This piece joins a plough body to its beam. The datum is the share's point, x rearward, z up.

- Two lugs, welded to the beam with the leg bolted between them and so 20.1 apart for a plate of 20.0, take it on M20 bolts at (439, 398) and (603, 383). The beam's underside runs 38 above the line of the bolts.
- The landside is bolted to its land side with M12 at (400, 52) and (520, 52). Its lower edge is at z = 10.
- The curved plate that carries share and board is welded to its furrow side.
- At that side the back of share and board passes through (142, 21), (253, 51), (382, 105), (475, 187), (508, 244) and (522, 315). Stay behind it.

An overload bolt limits the push on the point to 16 kN rearward. Until then the piece must stay straight. It works in abrasive wet soil. Four a year.

All the interfaces lie in one upright plane, so the leg is a flat plate: 20 mm S355, cut by laser with its holes, which fits the lugs as rolled.

The front edge follows the back of the share and board about 2 mm behind it, so share and board shield it from the slice. That curve pushes the leg rearward as it rises and leaves a neck between x = 525 and 639. The neck is 114 x 20. At its top, 16 kN x 349 mm over 43,500 mm³ gives about 130 MPa, well under yield.

Above the neck the head reaches forward to x = 401 to take the front bolt. The bolts are then 165 apart, and each carries under 40 kN from the same push. The weakest section is the root of this head, 73 x 20, just ahead of the neck: 38 kN x 86 mm over 18,000 mm³ gives about 180 MPa, about half of yield. The head stops 6 mm below the beam. Corners are rounded at 15, and at 30 at the upper rear; the toe stays sharp.

The part in build123d (millimetres):

```python
"""Plough leg, drawn lying flat: from the share's point, x runs rearward and y is the brief's z (up). The plate is centred on z = 0, with +z toward the land."""

import math
from build123d import *

def sin(a):
    return math.sin(math.radians(a))


def cos(a):
    return math.cos(math.radians(a))


CLEAR = {5: 5.5, 6: 6.6, 8: 9, 10: 11, 12: 13.5, 16: 17.5, 20: 22}
WORK_TILT = 5
BEAM_Y = 200
LEG_T = 20
LEG_LUG = (2250, 2495, -122)
LEG_HEEL_R = 30
LEG_Y, LEG_BOLTS = BEAM_Y - 8, [(2290, -88), (2455, -88)]  # the front bolt lies ahead of the leg's neck, the rear one above it; the neck stays straight until the overload bolt lets go
BODY = Rot(0, -WORK_TILT, 0) * Pos(1835, LEG_Y - LEG_T, -685)
SHARE_ANGLE = 42
LIFT = 22
SHARE_W = 140
BOARD_T = 8
BOARD_R = 280
BOARD_LEAD = 15
BOARD_FROM = SHARE_W + BOARD_LEAD
SUCTION = 10
LANDSIDE_T = 10
LANDSIDE_BOLTS = [(400, 52), (520, 52)]
X, Y, Z = Vector(1, 0, 0), Vector(0, 1, 0), Vector(0, 0, 1)


def aim(at, way, across=None):
    """A place whose z points along way."""
    way = Vector(way).normalized()
    across = Vector(across) if across is not None else X if abs(way.X) < 0.9 else Y
    return Plane(at, (across - way * across.dot(way)).normalized(), way).location


def spot(at, *point):
    return (at * Pos(*point)).position


def holes(d, spots, mode=Mode.SUBTRACT):
    """Round holes in the sketch at hand."""
    with Locations(*spots):
        Circle(d / 2, mode=mode)


EDGE = aim((0, 0, 0), Z, (cos(SHARE_ANGLE), sin(SHARE_ANGLE), 0))  # x along the cutting edge, -y up the board


def board_section(up, back=0):
    """Rearward reach, height and steepness of the working face at a distance up from the start of its curve; back: behind the face."""
    steep = LIFT + math.degrees(max(up, 0) / BOARD_R)
    along = BOARD_FROM + min(up, 0)
    reach = along * cos(LIFT) + BOARD_R * (sin(steep) - sin(LIFT)) + back * sin(steep)
    height = along * sin(LIFT) + BOARD_R * (cos(LIFT) - cos(steep)) - back * cos(steep)
    return reach, height, steep


def on_board(up, along, back=0):
    """A place on the working face, with z out of it."""
    reach, height, steep = board_section(up, back)
    return EDGE * aim((along, -reach, height), (0, sin(steep), cos(steep)), X)


def at_wall(up, y=0, back=0):
    """How far along the edge the board crosses the upright plane at y."""
    return (y + board_section(up, back)[0] * cos(SHARE_ANGLE)) / sin(SHARE_ANGLE)


def on_leg(x, z):
    """A point of the beam, seen from the share's point."""
    point = spot(BODY.inverse(), x, 0, z)
    return point.X, point.Z


breast = [on_board(up, at_wall(up, LANDSIDE_T + LEG_T, BOARD_T + 2), BOARD_T + 2).position for up in (-80, 0, 100, 200, 260, 330)]
toe, knee, *curve = [(p.X, p.Z) for p in breast]
head = [on_leg(LEG_LUG[0] + 5, -118), on_leg(LEG_LUG[0] + 5, -56), on_leg(LEG_LUG[1] - 5, -56)]
with BuildPart() as piece:
    with BuildSketch():
        with BuildLine():
            Line(toe, knee)
            ThreePointArc(knee, *curve[:2])
            ThreePointArc(*curve[1:])
            FilletPolyline(curve[-1], (curve[-1][0], head[0][1] - 22), *head, (head[2][0] - 8, SUCTION), (toe[0], SUCTION), radius=[15, 15, 15, LEG_HEEL_R, 15])
            Line((toe[0], SUCTION), toe)
        make_face()
        holes(CLEAR[12], LANDSIDE_BOLTS)
        holes(20.5, [on_leg(x, z) for x, z in LEG_BOLTS])
    extrude(amount=LEG_T / 2, both=True)

result = piece.part
```
